Each of a quadcopter's four motors stands on an arm that is gripped between two body plates. Datum: the motor axis, u outward along the arm, v across, in mm.

- Motor: four M3 screws on a 19 circle, at 45° to the arm. An end screw with a 6 mm washer on the motor's axis must be reachable from below.
- A TPU foot slides over the arm's outer end, and the two outer motor screws hold it. Its pocket is 22.4 wide and 5.3 high, and narrows to its end at u = 20.8.
- Body plates grip the arm inboard of u = −94.4.
- M3 body screws at (−98.2, 0), (−117.2, −7.7) and (−119.8, 4.5).
- Left and right corners are mirror images; one part number should cover all four.
- Load: 22 N upward at the motor, plus crashes on grass and gravel. The tip should lift less than 1 mm.
- Keep it light.
- 80,000 a year.

Stiffness and crashes decide this part. A flat bar 5 mm thick, 10 mm wide near the motor and about 11.5 at the root, lifts about 0.8 mm at the tip under 22 N in aluminium.

The weakest section is at the outer body screw, where 8.1 mm of width is left beside the hole: 22 × 98.2 / (8.1 × 25 / 6) = 64 MPa. 7075-T6 yields near 500, and the margin is there for crashes.

Because the arm is flat, with plain through holes and no countersinks, it turns over to make the other hand. It is milled from plate.

At the motor it widens into lobes 21.8 mm across, round the four screws, and a 7 mm bore lets the end screw and its washer pass. Inboard of the outer screw the load falls away, so a 5.8 mm slot forks the root toward its two inner screws and saves mass.

The model, in CadQuery:

```python
"""Arm. Flat, so that it serves both hands; the origin lies on the motor's axis, at mid thickness."""

import math
import cadquery as cq

MOTOR_X, MOTOR_Y, SWEEP = 116, 91.5, 30
CORNERS = [(-1, -1), (1, -1), (1, 1), (-1, 1)]  # signs of u and v for the four motor screws
ARM_T = 5
M3_HOLE = 3.2
ROOT_POST = (10, 35.5)
ROOT_BOLTS = [(18.4, 26.2), (30.9, 42.4)]


def on_arm(x, y):
    """A point of the frame as u, v of the rear left arm."""
    c, s = math.cos(math.radians(SWEEP)), math.sin(math.radians(SWEEP))
    return (x - MOTOR_X) * c + (y - MOTOR_Y) * s, (y - MOTOR_Y) * c - (x - MOTOR_X) * s


ARM_HALF = 5.75
NECK_HALF = 5
NECK_U = -17
FLARE_U = -109
CROTCH_U = -112.2
BOLT_CIRCLE = 19
ARM_BORE = 7
PAD_PEAK = 11.4
ARM_TIP = 20.5
BOLT = BOLT_CIRCLE / 2 * math.sqrt(0.5)
ROOT_HEEL = [(13.5, 22.3, 2.5), (22, 22.3, 2.5)]
ROOT_TOE = [(6, 40.4, 2.5), (6, 31, 3)]
ROOT_FORK, FORK_W = [(-107, -0.3), (-113, -0.3), (-126, -3.2)], 5.8  # lightens the root: it forks toward its two inner screws
PAD_EDGE = [(NECK_U, NECK_HALF, 8), (-BOLT - 1.5, PAD_PEAK, 3.6), (0, 8, 4), (BOLT + 1.2, PAD_PEAK, 3.6)]


def outline(corners):
    """A closed wire round corners (x, y, radius)."""
    points, runs = [cq.Vector(x, y) for x, y, _ in corners], []
    for k, (p, (_, _, r)) in enumerate(zip(points, corners)):
        a, b = (points[k - 1] - p).normalized(), (points[(k + 1) % len(points)] - p).normalized()
        half = math.acos(max(-1, min(1, a.dot(b)))) / 2
        reach = r / math.tan(half)
        runs.append((p + a * reach, p + (a + b).normalized() * (r / math.sin(half) - r), p + b * reach))
    path = cq.Workplane("XY").moveTo(runs[-1][2].x, runs[-1][2].y)
    for start, middle, end in runs:
        path = path.lineTo(start.x, start.y).threePointArc((middle.x, middle.y), (end.x, end.y))
    return path.close()


def flipped(corners, sx=1, sy=1):
    """The corners mirrored, in an order that runs on round the outline."""
    return [(sx * c[0], sy * c[1], *c[2:]) for c in corners][:: sx * sy]


def four(point):
    return [(sx * point[0], sy * point[1]) for sx, sy in CORNERS]


MOTOR_BOLTS = four((BOLT, BOLT))


def motor_pad():
    """The arm's outer end, from one side of the neck round to the other."""
    return flipped(PAD_EDGE[::-1], sy=-1) + [(ARM_TIP, -2, 2), (ARM_TIP, 2, 2)] + PAD_EDGE[::-1]


root = [(CROTCH_U, ARM_HALF, 3)] + [(*on_arm(x, y), r) for x, y, r in ROOT_TOE + ROOT_HEEL] + [(FLARE_U, -ARM_HALF, 4)]
arm = outline(motor_pad() + root).extrude(ARM_T / 2, both=True)
arm = arm.cut(cq.Workplane("XY").circle(ARM_BORE / 2).extrude(ARM_T, both=True))
for (x0, y0), (x1, y1) in zip(ROOT_FORK, ROOT_FORK[1:]):
    length = math.hypot(x1 - x0, y1 - y0) + FORK_W
    angle = math.degrees(math.atan2(y1 - y0, x1 - x0))
    slot = (
        cq.Workplane("XY")
        .center((x0 + x1) / 2, (y0 + y1) / 2)
        .slot2D(length, FORK_W, angle)
        .extrude(ARM_T, both=True)
    )
    arm = arm.cut(slot)
screws = (
    cq.Workplane("XY")
    .pushPoints(MOTOR_BOLTS + [on_arm(*p) for p in [ROOT_POST, *ROOT_BOLTS]])
    .circle(M3_HOLE / 2)
    .extrude(ARM_T, both=True)
)

result = arm.cut(screws)
```
